In a two-stage stacker mast, this is the left rail of the moving stage; 200 a year are needed. A carriage 421 mm tall runs inside it on 88.4 mm rollers and travels 800 mm, with 6 mm to spare over a 25 mm high bottom tie and 13 mm under a top tie that is welded on. The bottom tie is bolted to the rail's rear with two M8 screws, 12 and 36 mm in from its outer face and 12.5 mm above its lower end. On the outer face, stubs with 25 mm pilots carry rollers 42 and 450 mm above the lower end; they run in a fixed track centred 5 mm in front of this rail's own. The carriage loads the rail with a moment of 5.2 kN·m, as two roller forces of 13.5 kN.

The rail is a track and a beam at once, so I use hot-rolled mast channel, 129 × 55 mm and 20 mm thick. Its 89 mm track leaves the 88.4 mm rollers 0.6 mm of play. It only has to be sawn, drilled and tapped. In bending the section has about 120,700 mm³, so 5.2 kN·m gives 43 MPa.

The length adds up from what must fit inside: 25 + 6 + 421 + 800 + 13 = 1,265 mm.

Two 25 mm holes through the web locate the roller stubs for welding. The lower one is 5.25 mm in front of the channel's middle and the upper one 4.75. This sets each roller 0.25 mm toward the flange that it presses, so that the play does not let the forks droop. The two M8 threads for the bottom tie are 12 mm long and stay within the 20 mm flange.

The part in CadQuery (millimetres):

```python
"""Left inner upright."""

import cadquery as cq

WALL_BACK = 202
CHANNEL_W, CHANNEL_H, CHANNEL_T = 129, 55, 20
INNER_X = 340
INNER_Y = 207
INNER_Z = 100
INNER_L = 1265
STUB_PILOT = 25
ROLLER_SET = 0.25
MAST_ROLLER_Y, MAST_ROLLER_Z = WALL_BACK + CHANNEL_W / 2, (142, 550)
FORK_ROLLER_Y = INNER_Y + CHANNEL_W / 2
MAST_ROLLERS = [(MAST_ROLLER_Y + s * ROLLER_SET, z) for s, z in zip((-1, 1), MAST_ROLLER_Z)]
LOW_TIE_Z = INNER_Z
LOW_TIE_H = 25
PITCH = {3: 0.5, 4: 0.7, 5: 0.8, 6: 1, 8: 1.25, 10: 1.5, 12: 1.75}


def tapped(m, at, length):
    """A tapped hole with that length of thread; the pilot runs on for the tap's lead."""
    p = PITCH[m]
    r = round((m - p) * 20) / 40
    depth = length + 2 * p + 0.3 * m
    profile = [(0, 0), (m / 2, 0), (m / 2, -length), (r, -length), (r, 0.6 * r - depth), (0, -depth)]
    return cq.Workplane("XY", origin=at).polyline(profile).close().revolve(360, (0, 0), (0, 1))


def channel_bar(length):
    half, inside = CHANNEL_W / 2, CHANNEL_W / 2 - CHANNEL_T
    corners = [(0, -half), (0, half), (-CHANNEL_H, half), (-CHANNEL_H, inside), (-CHANNEL_T, inside), (-CHANNEL_T, -inside), (-CHANNEL_H, -inside), (-CHANNEL_H, -half)]
    return cq.Workplane("XY").polyline(corners).close().extrude(length / 2, both=True)


INNER_MID = INNER_Z + INNER_L / 2
LOW_TIE_SCREW_X, LOW_TIE_MID = (INNER_X - 36, INNER_X - 12), LOW_TIE_Z + LOW_TIE_H / 2

# Heights count from mid length. With s = -1 the rail is drawn upside down: its lower end is at +z, and its front still faces -y.
s = -1

stubs = (
    cq.Workplane("YZ")
    .pushPoints([(y - FORK_ROLLER_Y, s * (z - INNER_MID)) for y, z in MAST_ROLLERS])
    .circle(STUB_PILOT / 2)
    .extrude(-CHANNEL_T)
)

upright = channel_bar(INNER_L).cut(stubs)
for x in LOW_TIE_SCREW_X:
    upright = upright.cut(tapped(8, (x - INNER_X, CHANNEL_W / 2, s * (LOW_TIE_MID - INNER_MID)), 12))

result = upright
```
